We need the chest and both flanks of a small tin walking robot, 2,000 a year, painted black.

Datum: middle of the lower edge; x to the robot's left, y to its back, z up.

- Floor and shoulder cap are 41 × 30 mm and 63 mm apart. Their front edges have notches, 3.3 mm wide at x ±7.7 in the floor and 3.8 mm wide at ±6.7 in the cap. The cap's roof starts 1.3 mm up, 0.5 mm inside the edge, and slopes at 31°.
- A flat back panel lies at y 14.8 to 15, with 3.3 mm notches in its side edges at z 13 and 50.
- A 1.6 mm shoulder rod crosses at y 0, z 56. Springs press each flank inwards with 7 N, against a 3 mm tube round the rod.
- A 4.5 mm key turns through the left flank at y −3.5, z 17.5.
- The motor frame inside is 29.2 mm deep.

Chest and flanks are one piece of 0.2 mm DC01, so the front has two folded corners and no seams. The blank is laser-cut with its holes and tabs, then folded to a 0.6 mm inside radius. That needs no blanking die.

The flanks stop at y 14.8, where the back panel lies against their edges. Inside, the motor frame has 0.2 mm to the chest.

Eight tabs, 3 mm wide with rounded tips, hold the neighbours: two go down through the floor, two up through the cap and four back through the rear panel. The cap's tabs are folded less than square, so that they lie on its sloping roof.

The rod holes are 1.8 mm, 0.1 mm clear all round. The tube takes the 7 N behind them, so the thin walls need no stiffening. The key hole is 5.5 mm, which leaves 0.5 mm round the turning key.

The model, in build123d:

```python
"""Torso front."""

from math import atan, cos, degrees, radians, tan
from build123d import *

TIN = 0.2
BEND_R = 0.6  # inside, at the corners of a shell
FOLD_R = TIN / 2  # inside, at tabs and lips
CUT_PLAY = 0.2  # in an opening that is cut or punched
TAB_W, TAB_L, TAB_CORNER = 3, 2, 0.7
TORSO_W, TORSO_D, TORSO_H, TORSO_Z = 41, 30, 63, 49
FLOOR_TAB_X, CAP_TAB_X = 7.7, 6.7
BACK_TABS_Z = (13, TORSO_H - 13)
KEY_HOLE = 5.5
CAP_H = 4
CAP_SKIRT = 1.3
CAP_INSET = 0.5
CAP_TOP_D = 20
CAP_SLOPE = degrees(atan((CAP_H - CAP_SKIRT) / (TORSO_D / 2 - CAP_INSET - CAP_TOP_D / 2)))
SHOULDER_Z = 105
ROD_D = 1.6
ROD_HOLE = ROD_D + CUT_PLAY
ARBOR_AT = Vector(-3.5, 66.5)
X, Y, Z = Vector(1, 0, 0), Vector(0, 1, 0), Vector(0, 0, 1)
SIDES = (1, -1)


def polar(r, angle):
    return Vector(r, 0).rotate(Axis.Z, angle)


def band(edges, t):
    """The section of a strip t thick, about a middle line of straights and arcs."""
    sides = [[[e @ u + (e % u).cross(Z) * off for u in (0, 0.5, 1)] for e in edges] for off in (t / 2, -t / 2)]
    with BuildSketch(mode=Mode.PRIVATE) as section:
        with BuildLine():
            for side in sides:
                for edge, (a, middle, b) in zip(edges, side):
                    Line(a, b) if edge.geom_type == GeomType.LINE else ThreePointArc(a, middle, b)
            Line(sides[0][0][0], sides[1][0][0])
            Line(sides[0][-1][-1], sides[1][-1][-1])
        make_face()
    return section.face()


def strip(plane, path, width, t=TIN, r=FOLD_R, corner=0, opened=0):
    """Bent sheet whose middle follows path on plane, to inside radius r. Its last corners may be opened out, and its tip rounded."""
    points, r = [Vector(p) for p in path], r + t / 2
    for _ in range(opened):
        a, b, c = points[-3:]
        turn = radians(abs((b - a).get_angle(c - b)))
        points[-2:] = [b + (b - a).normalized() * ((c - b).length - r * (2 * tan(turn / 2) - turn))]
    edges, here = [], points[0]
    for a, b, c in zip(points, points[1:], points[2:]):
        come, go = (b - a).normalized(), (c - b).normalized()
        back = r * tan(radians(abs(come.get_angle(go))) / 2)
        if (b - come * back - here).length > 1e-6:
            edges.append(Edge.make_line(here, b - come * back))
        here = b + go * back
        edges.append(Edge.make_tangent_arc(b - come * back, come, here))
    edges.append(Edge.make_line(here, points[-1]))
    with BuildPart(mode=Mode.PRIVATE) as sheet:
        extrude(plane * band(edges, t), width / 2, both=True)
        if corner:
            tip = sheet.faces().sort_by(lambda f: (f.center() - plane.from_local_coords(points[-1])).length)[0]
            fillet(tip.edges().sort_by(SortBy.LENGTH)[:2], corner)
    return sheet.part


def across(origin, x, y):
    return Plane(origin=origin, x_dir=x, z_dir=x.cross(y))


def tab(root, out, over, bent, through=TIN, t=TIN, angle=90):
    """A tab that leaves an edge at root, passes through what it holds, and is folded over it."""
    knee = Vector(through + t / 2, 0)
    return strip(across(root, out, over), [(0, 0), knee, knee + polar(TAB_L, angle)], TAB_W, t, t / 2, TAB_CORNER, opened=not bent)


def wall_tabs(side, bent):
    """The tabs of the front (side -1) or the back into floor and cap."""
    y, slope = side * (TORSO_D - TIN) / 2, radians(CAP_SLOPE)
    rise = CAP_SKIRT - (CAP_INSET - TIN / 2) * tan(slope) + TIN / 2 / cos(slope) - TIN / 2
    return [*(tab((s * FLOOR_TAB_X, y, 0), -Z, -Y * side, bent) for s in SIDES),
            *(tab((s * CAP_TAB_X, y, TORSO_H), Z, -Y * side, bent, rise, angle=90 - CAP_SLOPE) for s in SIDES)]


bent = True

wall, front, rear = (TORSO_W - TIN) / 2, (TIN - TORSO_D) / 2, TORSO_D / 2 - TIN
with BuildPart() as shell:
    add(strip(Plane.XY.offset(TORSO_H / 2), [(-wall, rear), (-wall, front), (wall, front), (wall, rear)], TORSO_H, r=BEND_R))
    with Locations(Plane.YZ * Pos(0, SHOULDER_Z - TORSO_Z)):
        Cylinder(ROD_HOLE / 2, 2 * TORSO_W, mode=Mode.SUBTRACT)
    with Locations(Plane.YZ * Pos(ARBOR_AT.X, ARBOR_AT.Y - TORSO_Z, wall)):
        Cylinder(KEY_HOLE / 2, 1, mode=Mode.SUBTRACT)
    add(wall_tabs(-1, bent))
    add([tab((side * wall, rear, z), Y, -X * side, bent) for side in SIDES for z in BACK_TABS_Z])

result = shell.part
```
